Two lamps light the pipe ahead of an inspection robot. Design their common housing; 300 a year.

Datum: the lamp's axis, and the joint face of the rear cap.
- The cap has a 25.95 spigot with an O-ring, 5.5 long, and three M2 screws on 16.5 radius: one straight opposite the carrier, the others 110° to either side of it.
- The carrier is a flat plate above the lamp, 18 from the axis, and reaches from 17.5 to 61 ahead of the datum. It tilts with the lamps, from level to 68° up. Its two M4 screws stand 22 and 31 ahead of the datum.
- A cable gland M8 x 1 comes in from the same side, 11 ahead.
- LED board: 27 in diameter, 1.6 thick, two M2.5 screws at ±10, level with the axis, a 3.5 hole for the wires 9.5 below it, 4.8 W including its resistors. In front of it goes a reflector, 27.8 across and 9.4 high, then a glass 31.85 x 3.

The wires must get from gland to board. Outside: sewage, knocks, 10 m of water.

Everything inside is round, so the housing is turned from 40 mm bar, and only the flat, the slots, a drain notch and the holes are milled.

It has two rooms with a solid core, 20 mm long, between them. The rear room is 26 in diameter and takes the cap's spigot and the gland. The front one is 28 and takes board and reflector. The core does three jobs: the LED board lies flat on it and sheds its heat, the two M4 threads end in it without piercing a sealed room, and a 4 mm hole in it leads the wires through.

The glass is bonded on a shoulder in a 32 bore. The rim stands 4 mm ahead of it and takes knocks first. The drain notch is cut in the bottom of the rim, opposite the flat, and goes 4 deep, down to the glass, so that water runs off when the lamp is tilted up. In the top of the rim, under the carrier's plate, it would drain nothing, and a notch only 1.5 deep would leave a lip of 2.5 that holds water on the glass.

A flat 18 from the axis seats on the carrier. Three ring grooves, 1.4 deep, and two cross slots add surface outside; at least 2.6 mm of wall remains under the grooves.

6061-T6 conducts heat well, and anodising protects it from sewage.

CAD program (FreeCAD, mm):

```python
"""Lamp housing. z runs forward along the lamp's axis, and the joint face of the rear cap lies at z = 4; the flat looks along +y, which is up."""

import FreeCAD as App
import Part
from FreeCAD import Vector

PITCH = {2: 0.4, 2.5: 0.45, 3: 0.5, 4: 0.7, 5: 0.8, 6: 1, 8: 1, 10: 1, 12: 1.5, 16: 1.5, 20: 1.5, 24: 1.5}
MOUNT_TOP = 62
LAMP_D = 40
LAMP_L = 60
LAMP_Y = 44
LAMP_CAP = 4
LAMP_WINDOW = 32
LAMP_FLOOR = 42
LAMP_GROOVES, LAMP_SLOTS, LAMP_SCREWS, LAMP_GLAND = (38.5, 45.5, 52.5), (13, 25.5), (26, 35), 15
LAMP_CAP_SCREWS = [(0, -16.5), (15.5, 5.6), (-15.5, 5.6)]
LAMP_BOARD_SCREW = 10
LAMP_WIRE = 9.5
Y = Vector(0, 1, 0)
Z = Vector(0, 0, 1)
SIDES = (-1, 1)


def turned(*points):
    """Revolves a section of (radius, z) points about Z."""
    corners = [Vector(x, 0, z) for x, z in points]
    section = Part.Face(Part.makePolygon(corners + corners[:1]))
    return Part.makeSolid(section.revolve(Vector(0, 0, 0), Z, 360))


def block(x0, x1, y0, y1, z0, z1):
    return Part.makeBox(x1 - x0, y1 - y0, z1 - z0, Vector(x0, y0, z0))


def hole(points, way, d, depth):
    """Holes that start at the points and run along way."""
    return [Part.makeCylinder(d / 2, depth, Vector(*p), way) for p in points]


def tapped(points, way, size, depth):
    """Blind threads, with the tap drill running on for two pitches."""
    return hole(points, way, size, depth) + hole(points, way, size - PITCH[size], depth + 2 * PITCH[size])


r, window, flat = LAMP_D / 2, LAMP_WINDOW / 2, MOUNT_TOP - LAMP_Y
lamp = turned((0, 22), (13, 22), (13, LAMP_CAP + 0.6), (13.6, LAMP_CAP), (r, LAMP_CAP), (r, LAMP_L - 0.6), (r - 0.6, LAMP_L), (window + 0.8, LAMP_L), (window, LAMP_L - 0.8),
              (window, LAMP_L - 7), (14, LAMP_L - 7), (14, LAMP_FLOOR), (0, LAMP_FLOOR))

cuts = []
for z in LAMP_GROOVES:
    cuts.append(turned((r - 1.4, z - 1), (r + 1, z - 1), (r + 1, z + 1), (r - 1.4, z + 1)))
cuts.append(block(-r - 1, r + 1, flat, r + 1, 0, LAMP_L + 1))
for z in LAMP_SLOTS:
    cuts.append(block(-r, r, -r - 1, 2 - r, z - 2.25, z + 2.25))
cuts.append(block(-2.5, 2.5, -r - 1, 0, LAMP_L - 4, LAMP_L + 1))  # drain notch, at the bottom and down to the glass
cuts += tapped([(0, flat, z) for z in LAMP_SCREWS], -Y, 4, 7.5)
cuts += hole([(0, flat, LAMP_GLAND)], -Y, 8, 7)  # gland, M8 x 1
cuts += tapped([(s * LAMP_BOARD_SCREW, 0, LAMP_FLOOR) for s in SIDES], -Z, 2.5, 5.5)
cuts += hole([(0, -LAMP_WIRE, LAMP_FLOOR)], -Z, 4, 21)
cuts += tapped([(x, y, LAMP_CAP) for x, y in LAMP_CAP_SCREWS], Z, 2, 4.5)

for tool in cuts:
    lamp = lamp.cut(tool)

result = lamp.removeSplitter()
Part.show(result)
```
